A demolition machine draws cooling air for its motor through an opening in each end of its chassis, low down among the rubble.

- Cover an opening 205 mm wide and 100 high, with 15 mm corner radii, in a flat 12.7 mm steel plate.
- The plate has four M8 threads, 240 × 94 mm apart, centred on the opening.
- Stop stones over 12 mm; leave at least 80 cm² open to the air.
- Stay within 330 × 140 mm about the same centre: outriggers swing at the sides, and a cable bracket stands above.
- Withstand kicked-up rubble and wet dust.
- 200 a year.

Stones set the hole and air sets the number of holes. I cut diamonds, 11.5 × 22 mm: the largest ball that passes is about 10 mm. Staggered rows leave straight webs 5 mm wide between them, so the mesh stays stiff while much of the plate is open. There are 80 diamonds; what lies over the opening adds up to about 90 cm².

Laser-cut S235, 3.04 mm thick, does this in one flat piece with no tooling. Woven mesh would need a frame and would dent between its wires. The plate is 270 × 130 mm with 12 mm corners, which laps the opening all round and puts 15 mm of steel outside each screw's centre. The four holes are 9 mm, to take up the scatter of threads in a welded chassis. Tumbling takes the burr off the many edges before black paint.

CAD program (FreeCAD, mm):

```python
"""Grille."""

import FreeCAD as App
import Part
from FreeCAD import Vector

T3 = 3.04
CLEAR = {3: 3.4, 4: 4.5, 5: 5.5, 6: 6.6, 8: 9, 10: 11, 12: 13.5, 16: 17.5}
GRILLE_SIZE = (270, 130)
GRILLE_SCREWS = (240, 94)
MESH_DIAMOND, MESH_PITCH = (11.5, 22), (17.5, 32)


def grid(dx, dy):
    """The four corners of a rectangle."""
    return [(i * dx / 2, j * dy / 2) for i in (-1, 1) for j in (-1, 1)]


def holes(d, at=((0, 0),), start=-2000, end=2000):
    """Holes square to a plane, right through unless two heights are given."""
    return [Part.makeCylinder(d / 2, end - start, Vector(x, y, start)) for x, y in at]


length, width = GRILLE_SIZE
plate = Part.makeBox(length, width, T3, Vector(-length / 2, -width / 2, 0))
corners = [e for e in plate.Edges if e.BoundBox.ZLength > T3 / 2]
plate = plate.makeFillet(12, corners)

wide, high = (size / 2 for size in MESH_DIAMOND)
points = [(wide, 0), (0, high), (-wide, 0), (0, -high), (wide, 0)]
outline = Part.makePolygon([Vector(x, y, -1) for x, y in points])
diamond = Part.Face(outline).extrude(Vector(0, 0, T3 + 2))

mesh = []
for columns, rows in ((12, 3), (11, 4)):
    for i in range(columns):
        for j in range(rows):
            x = (i - (columns - 1) / 2) * MESH_PITCH[0]
            y = (j - (rows - 1) / 2) * MESH_PITCH[1]
            mesh.append(diamond.translated(Vector(x, y, 0)))

grille = plate.cut(mesh + holes(CLEAR[8], grid(*GRILLE_SCREWS)))

result = grille
Part.show(result)
```
